When a round cleaning robot backs into its docking station, something must turn at each side of the entrance to steer it to the middle.

- The robot is 353 mm across and should pass with 1 to 2 mm to spare on each side.
- Fixed posts stand at x ±187 and y 63 from the middle of the station's front. Each is 7.0 mm thick at its foot and 6.8 mm at its top, and 12.4 mm high above a shoulder of 11 mm.
- A screwed washer of 9 mm closes the post's top.
- Room from the post's axis: 13 mm toward the front and 10.8 mm toward the back; 6 mm above the post's top.
- Side load up to 20 N, a few turns a day.
- Splashed with water, never greased.
- 400,000 a year.

The posts are 374 mm apart, so a diameter of 18 mm leaves 356 mm between the rollers: 1.5 mm on each side of the robot. Height is 12 mm, which gives 0.4 mm of end play under the washer.

Acetal runs dry on a plastic post and takes up hardly any water. The bore is narrowest at its middle, so it doesn't bear over its whole length. Even if only the middle 2.4 mm carries the 20 N, it sees 20 / (7 × 2.4) = 1.2 MPa, which is little for acetal at a few turns a day, so no bush is needed. The bore is 7.35 mm at both mouths and narrows slightly to the middle, as two mould pins meet there; at least 0.35 mm of play remains on the post.

A solid roller would sink as it cools. I core it from both ends, down to a web of 2.4 mm between a rim of about 1.9 mm and a hub of 1.7 mm. The outer edges are rounded by 1 mm so that they don't mark the robot.

The part in CadQuery (millimetres):

```python
"""Guide roller."""

import math
import cadquery as cq

PIN_DRAFT = 0.5
GUIDE_ROLL = (18, 12)


def turned(outline):
    """A section (radius, z), given as corners, revolved about Z."""
    return cq.Workplane("XZ").polyline(outline).close().revolve(360, (0, 0, 0), (0, 1, 0))


d, high = GUIDE_ROLL
roller = (
    turned([(0, 0), (d / 2 - 0.1, 0), (d / 2, high / 2), (d / 2 - 0.1, high), (0, high)])
    .faces("<Z or >Z")
    .edges()
    .fillet(1)
)
for end, web in ((0, 0.4 * high), (high, 0.6 * high)):
    roller = roller.cut(turned([(5.4, end), (d / 2 - 1.9, end), (d / 2 - 2, web), (5.5, web)]))

# Moulded hole, which narrows from its mouths.
mouth = 7.35 / 2
throat = mouth - high / 2 * math.tan(math.radians(PIN_DRAFT))
roller = roller.cut(turned([(0, 0), (mouth, 0), (throat, high / 2), (mouth, high), (0, high)]))

result = roller
```
